The back cover of a service robot's body holds the button by which anyone stops the machine, so it must stand a firm slap of the hand. 200 a year; no steel moulds.

All heights are from the waist, along the body's axis. A chest cover meets it in a flat seam, backed inside by 24 mm strips.

- Stop switch: a 22 mm threaded barrel with a 25 mm head and a nut behind. It sits in the middle at 205 and must face squarely out of the surface.
- Neck: a 77 mm aluminium cup with its mouth at 322, bonded to the cover. Three M3 screws for the head enter here at 316, one in the middle of the nape and one 60 degrees to each side. They pass through cover and cup.
- Arm caps stand 137.2 mm to each side, at 224; steel stubs pass through to them.
- At the waist a separate skirt takes over.

I form this cover from ABS sheet with a 3 mm wall. It has no undercut behind the seam, so a plain tool with 1.5 degrees of draft releases it, and the cost of that tool suits 200 a year.

The switch decides the drilling. Its 22.5 mm hole is drilled square to the curved surface at 205 mm and not square to the seam, so the head seats all round. The nut clamps the shell, and the curve of the back stiffens it against the slap.

Three 3.4 mm holes in the nape, drilled toward the neck's axis, clear the M3 screws. The neck is 84 mm across outside, so the shell lies close round the 77 mm cup and the screws don't bend it.

The lower edge is cut straight at the waist and the upper one at 321.8, just below the cup's mouth. At the shoulders the shell is trimmed flat at 136 mm, which opens it for the arms and leaves 1.2 mm to their caps.

CAD program (CadQuery, mm):

```python
"""Torso back."""

import math
import cadquery as cq

WALL = 3
BOND = 0.2
SEAM = 0.08
DRAFT = 1.5
BUTTON_HOLE = 22.5
TORSO_FRONT = [(-110, 119, 107, 2.05, 50, 0), (-75, 109, 101, 2.05, 50, 0), (-35, 102, 98, 2.05, 50, 0), (0, 99, 98, 2.05, 50, 0), (30, 101, 97, 2.1, 54, 1), (70, 109, 99, 2.2, 62, 4),
               (120, 120, 104, 2.3, 76, 9), (165, 130, 111, 2.4, 90, 10), (195, 139, 111, 2.4, 98, 8), (225, 143, 98, 2.4, 102, 3), (250, 140, 81, 2.4, 100, 0), (266, 130, 69, 2.3, 90, 0),
               (282, 99, 57, 2.1, 70, 0), (297, 62, 47, 2, 40, 0), (309, 44, 43, 2, 30, 0), (322, 42, 42, 2, 30, 0), (340, 42, 42, 2, 30, 0)]
BACK_DEPTHS = [130, 117, 106, 100, 95, 92, 93, 95, 95, 92, 84, 75, 63, 51, 43, 42, 42]
TORSO_BACK = [(h, half, back, n) for (h, half, _, n, _, _), back in zip(TORSO_FRONT, BACK_DEPTHS)]
SHOULDER_X = 136
NECK_H = 322
NECK_D = 84
STOP_H = 205
NAPE_H, NAPE_ANGLES, NAPE_HOLE = 316, (30, 90, 150), 3.4  # the head's three screws


def even(rows, count):
    """So many rows at even steps, on curves that pass through the given ones and never overshoot them."""
    steps = [math.dist(a, b) ** 0.8 for a, b in zip(rows, rows[1:])]
    rates = [[(v - u) / h for u, v in zip(a, b)] for a, b, h in zip(rows, rows[1:], steps)]
    slopes = [rates[0], *([2 * p * q / (p + q) if p * q > 0 else 0 for p, q in zip(a, b)] for a, b in zip(rates, rates[1:])), rates[-1]]
    out = []
    for i in range(count):
        s, k = i * sum(steps) / (count - 1), 0
        while k < len(steps) - 1 and s > steps[k]:
            s, k = s - steps[k], k + 1
        t, h = s / steps[k], steps[k]
        out.append([(1 + 2 * t) * (1 - t) ** 2 * a + t * (1 - t) ** 2 * h * p + t * t * (3 - 2 * t) * b + t * t * (t - 1) * h * q for a, b, p, q in zip(rows[k], rows[k + 1], slopes[k], slopes[k + 1])])
    return out


def arch(half, depth, n, count, draft=0.0):
    """Points (across, deep) of half a section, from side to side."""
    points = []
    for k in range(count):
        c, s = math.cos(math.pi * k / (count - 1)), abs(math.sin(math.pi * k / (count - 1)))
        reach = (abs(c) ** n + s ** n) ** (-1 / n)
        points.append(((half - depth * s * reach * math.tan(math.radians(draft))) * c * reach, depth * s * reach))
    return points


def sunk(sections, under):
    """The sections' points so far below the skin; the first and the last section stay flat."""
    out, last = [], len(sections) - 1
    for i, points in enumerate(sections):
        count, middle, moved = len(points), sum(points, cq.Vector()) * (1 / len(points)), []
        for k, point in enumerate(points):
            round_about = points[min(k + 1, count - 1)] - points[max(k - 1, 0)]
            normal = (sections[min(i + 1, last)][k] - sections[max(i - 1, 0)][k]).cross(round_about).normalized()
            moved.append(point - normal * (math.copysign(1, normal.dot(point - middle)) * under))
        if i in (0, last):
            square, centre = (points[0] - middle).cross(points[count // 4] - middle).normalized(), sum(moved, cq.Vector()) * (1 / count)
            moved = [p - square * (p - centre).dot(square) for p in moved]
        out.append(moved)
    return out


def slope(points, k):
    """How far a curve through the points advances for each of them, at the first, the last or one well between."""
    if k == 0:
        return (points[1] * 18 - points[0] * 11 - points[2] * 9 + points[3] * 2) * (1 / 6)
    if k == len(points) - 1:
        return slope(points[::-1], 0) * -1
    return ((points[k + 1] - points[k - 1]) * 8 - points[k + 2] + points[k - 2]) * (1 / 12)


def half_body(arches, pull, under=0.0, past=0.0):
    """The solid through these arches, which rise along pull from the seam. past: how far it reaches beyond the seam."""
    wires = []
    for points in sunk(arches, under):
        for k in (0, -1):
            points[k] = points[k] - pull * ((points[k] - arches[0][0]).dot(pull) + past)
        middle = len(points) // 2
        quarters = [
            cq.Edge.makeSpline(points[k:k + middle + 1], tangents=[slope(points, k), slope(points, k + middle)], parameters=list(range(middle + 1)), scale=False)
            for k in (0, middle)
        ]
        wires.append(cq.Wire.assembleEdges([*quarters, cq.Edge.makeLine(points[-1], points[0])]))
    return cq.Solid.makeLoft(wires)


BACK = cq.Vector(0, 1, 0)


def torso_arches():
    return [[cq.Vector(x, y, h) for x, y in arch(half, depth, n, 29, DRAFT)] for h, half, depth, n in even(TORSO_BACK, 46)]


def hit(shape, start, end):
    """Where a line from start, outside the shape, to end, inside it, meets the skin, as a plane square to the normal there."""
    inside = cq.Edge.makeLine(start, end).intersect(shape)
    corner = min(inside.Vertices(), key=lambda v: (v.Center() - start).Length)
    face = min(shape.Faces(), key=lambda f: f.distance(corner))
    return cq.Plane(corner.Center(), normal=face.normalAt(corner.Center()))


def pierce(body, planes, d, depth=8):
    """Holes through a shell, each square to its face."""
    for plane in planes:
        body = body.cut(cq.Workplane(plane).circle(d / 2).extrude(depth, both=True))
    return body


def nape_screws():
    ways = [cq.Vector(math.cos(math.radians(a)), math.sin(math.radians(a)), 0) for a in NAPE_ANGLES]
    return [cq.Plane(way * (NECK_D / 2) + cq.Vector(0, 0, NAPE_H), normal=way) for way in ways]


arches = torso_arches()
skin = half_body(arches, BACK)
stop_seat = hit(skin, cq.Vector(0, 300, STOP_H), cq.Vector(0, 50, STOP_H))

torso = (
    cq.Workplane(obj=skin)
    .cut(cq.Workplane(obj=half_body(arches, BACK, WALL, 1)))
    .intersect(
        cq.Workplane("XY", origin=(0, 100 + SEAM, 0))
        .box(2 * SHOULDER_X, 200, NECK_H - BOND, centered=(True, True, False))
    )
)
torso = pierce(torso, [stop_seat], BUTTON_HOLE)
torso = pierce(torso, nape_screws(), NAPE_HOLE)

result = torso
```
